A drone's camera tilts between the two ears of a fork. A motor drives one side; this short fixed shaft supports the other, and the camera's wires pass through it.

Datum: the camera's centre, x along the tilt axis.

- The ball bearing in the camera is 4 mm inside, with an inner ring 5 mm outside, and spans x = 17.5 to 20 mm. Its inner ring needs a shoulder that clears the outer ring.
- The fork's ear starts at x = 20.3 mm round the shaft. Its bore is 6.04 mm and runs to x = 23.4 mm, opening there into a hollow. The shaft is bedded in retaining compound.
- One wire bundle, 1.2 mm across, passes through and twists as the camera tilts from 135° down to 45° up.
- Load: about half the camera's weight, under 1 N.
- Dry outdoor use; 30,000 a year.

With under 1 N on it, strength is no issue. What matters is a true bearing seat, a smooth way for the wires and no rust, so I turn it from stainless 303, which machines cleanly.

The largest diameter is 6 mm, the bar as drawn, so that end needs no turning. It fills the ear's bore over 2.8 mm, with 0.02 mm all round for the compound. Next comes a 4.8 mm shoulder, 0.6 mm long, which bridges the gap between ear and camera and touches only the bearing's inner ring. The last 2.5 mm is 4 mm across and carries the bearing over its full width.

The bore is 2.8 mm, more than twice the bundle's size, so the wires can twist without rubbing hard. It leaves a 0.6 mm wall under the bearing. Both ends of the bore are chamfered, the outer one more, by 0.4 mm, because the bundle turns aside there.

The part in FreeCAD (millimetres):

```python
"""Idler shaft, built along z: z here is the brief's x, from the camera's centre."""

import FreeCAD as App
import Part
from FreeCAD import Vector

G_SHAFT_D = 4
G_SHAFT_BORE = 2.8
G_HEAD_D = 4.8
G_BEARING_H = 2.5
EAR_X0 = 20.6
CAMERA_HALF = 20
IDLER_D = 6
IDLER_END = 23.4


def turned(profile):
    """The profile (r, z), revolved about z."""
    points = [Vector(r, 0, z) for r, z in profile]
    face = Part.Face(Part.makePolygon(points + points[:1]))
    return face.revolve(Vector(0, 0, 0), Vector(0, 0, 1), 360)


IDLER_TIP = CAMERA_HALF - G_BEARING_H
IDLER_PROFILE = [(G_SHAFT_BORE / 2, IDLER_TIP + 0.15), (G_SHAFT_BORE / 2 + 0.15, IDLER_TIP), (G_SHAFT_D / 2 - 0.15, IDLER_TIP), (G_SHAFT_D / 2, IDLER_TIP + 0.15),
                 (G_SHAFT_D / 2, CAMERA_HALF), (G_HEAD_D / 2, CAMERA_HALF), (G_HEAD_D / 2, EAR_X0), (IDLER_D / 2, EAR_X0), (IDLER_D / 2, IDLER_END),
                 (G_SHAFT_BORE / 2 + 0.4, IDLER_END), (G_SHAFT_BORE / 2, IDLER_END - 0.4)]


def make_idler_shaft():
    return turned(IDLER_PROFILE)


result = make_idler_shaft()
Part.show(result)
```
